Please design the block that closes the front of a screw-driven stage and supports the screw there. Datum: screw axis, and y rearwards from the base's front edge.

- Base, of 6063-T6: seat 65 wide, 13 below the axis, but open between x ±21.5, where a channel runs through seat and groove; M4 threads at x ±25.5, y 8; cross groove 60 wide, 2.3 deep, y 12 to 15.4.
- Screw: 12 thick from y 10 back. Its 6 × 17 × 6 bearing sits at y 4 to 10 and must slide as the screw warms. The block goes on over the fitted screw.
- Slider: bumpers strike at y 15, x ±24.5, 8 above the axis, with 3.5 kN together.
- Grease nozzle: reaches through at x −16, axis height.
- Band clamp: on top, 18 above the axis; M3 screws at x ±9, y 10.5.
- Front cap: M2.5 screws at x ±26, 10 below.

Dry and dusty; 200 a year.

The bumper blow decides this piece. Friction under two M4 screws is no sure hold for 3.5 kN, so a tongue across the underside bears on the groove's front wall. It is 59 wide, 3 long and 2 high. The groove has a wall only beside the channel, so after chamfer and corner radii 2 × 6.6 × 1.8, about 24 mm², bear, at some 147 MPa. That is under the 170 MPa yield of the base, but only because the chamfer under the tongue is 0.2. With the 0.5 of the block's other chamfers about 20 mm² would bear, at some 177 MPa, and the wall might dent. The 1 mm of end play lets the block find the screw's line.

The blow also tips the block about its front edge: 3.5 kN × 22 mm over an 8 mm lever is about 4.8 kN in each screw. That is close to the 5.1 kN proof load of class 8.8, so I ask for 12.9.

The 17 H7 bore runs right through, so the bearing goes in last, from the front, and can slide. It leaves 2.5 around the 12 mm screw, enough to lift the 2 mm tongue over the base and lower it.

The block is milled from 6061, 15 long. An 8 mm hole passes the nozzle.

The model, in CadQuery:

```python
"""Front block. Origin: on the screw's axis, in the front face."""

import cadquery as cq

WIDTH, HEIGHT, EDGE_R = 65, 50, 3
AXIS_Z = 32  # screw and motor
SEAT_Z = 19  # where front block and housing sit on the base
BASE_Y = 2
BLOCK_END_Y = 17
TOP, SEAT = HEIGHT - AXIS_Z, SEAT_Z - AXIS_Z  # measured from the screw's axis
LEAD_IN = 0.5  # chamfer on bores, spigots and pockets
PITCH = {2: 0.4, 2.5: 0.45, 3: 0.5, 4: 0.7, 5: 0.8, 6: 1}
TAP_DRILL = {2: 1.6, 2.5: 2.05, 3: 2.5, 4: 3.3, 5: 4.2, 6: 5}
CLEARANCE = {2: 2.4, 2.5: 2.9, 3: 3.4, 4: 4.5, 5: 5.5}
RUN_OUT = 2  # pitches drilled past the thread of a blind hole
HOLD_X, HOLD_Y = 25.5, (10, 456)  # screws from above through front block and housing
HOLD_BORE = 8.5
HOLD_SEAT_Z = 34
REGISTER_W = 60
CLAMP_SCREW_X, CLAMP_SCREW_Y, CLAMP_THREAD = 9, (12.5, 463.5), 7.5
BLOCK_L = BLOCK_END_Y - BASE_Y
TONGUE_W, TONGUE_L, TONGUE_H, TONGUE_R = REGISTER_W - 1, 3, 2, 1.4  # across, under the rear edge; the play at its ends lets the block find the screw's line
TONGUE_EDGE = 0.2  # chamfer underneath; 0.5 would load the groove's wall past its yield
TONGUE_Y = BLOCK_L - TONGUE_L
CAP_SCREW_X, CAP_SCREW_Z = 26, 22
GUN_HOLE = 8  # behind the cap: a grease gun reaches the nipple through it, with the slider at the front
FLOAT_D = 17
NIPPLE_X = -16


def mirrored(x, y):
    return [(x, y), (-x, y)]


tongue = (
    cq.Workplane("XY", origin=(0, TONGUE_Y + TONGUE_L / 2, SEAT))
    .rect(TONGUE_W, TONGUE_L)
    .extrude(-TONGUE_H)
    .edges("|Z")
    .fillet(TONGUE_R)
    .faces("<Z")
    .edges()
    .chamfer(TONGUE_EDGE)
)

block = (
    cq.Workplane("XY", origin=(0, 0, SEAT))
    .box(WIDTH, BLOCK_L, TOP - SEAT, centered=(True, False, False))
    # H7: the outer ring is free to slide
    .faces("<Y")
    .workplane(origin=(0, 0, 0))
    .pushPoints([(0, 0)])
    .hole(FLOAT_D)
    .faces("<Y or >Y")
    .edges("%CIRCLE")
    .chamfer(LEAD_IN)
    .edges("|Y and >Z")
    .fillet(EDGE_R)
    .union(tongue)
)

block = (
    block.faces("<Y")
    .workplane(origin=(0, 0, 0))
    .pushPoints([(NIPPLE_X, 0)])
    .cskHole(GUN_HOLE, GUN_HOLE + 2 * LEAD_IN, 90)
)

block = (
    block.faces(">Z")
    .workplane(origin=(0, 0, 0))
    .pushPoints(mirrored(HOLD_X, HOLD_Y[0] - BASE_Y))
    .cboreHole(CLEARANCE[4], HOLD_BORE, HEIGHT - HOLD_SEAT_Z)
)

# A blind thread with its drilled run-out.
block = (
    block.faces(">Z")
    .workplane(origin=(0, 0, 0))
    .pushPoints(mirrored(CLAMP_SCREW_X, CLAMP_SCREW_Y[0] - BASE_Y))
    .cboreHole(TAP_DRILL[3], 3, CLAMP_THREAD, depth=CLAMP_THREAD + RUN_OUT * PITCH[3])
)

block = (
    block.faces("<Y")
    .workplane(origin=(0, 0, 0))
    .pushPoints(mirrored(CAP_SCREW_X, CAP_SCREW_Z - AXIS_Z))
    .hole(2.5, HOLD_Y[0] - BASE_Y)
)

result = block
```
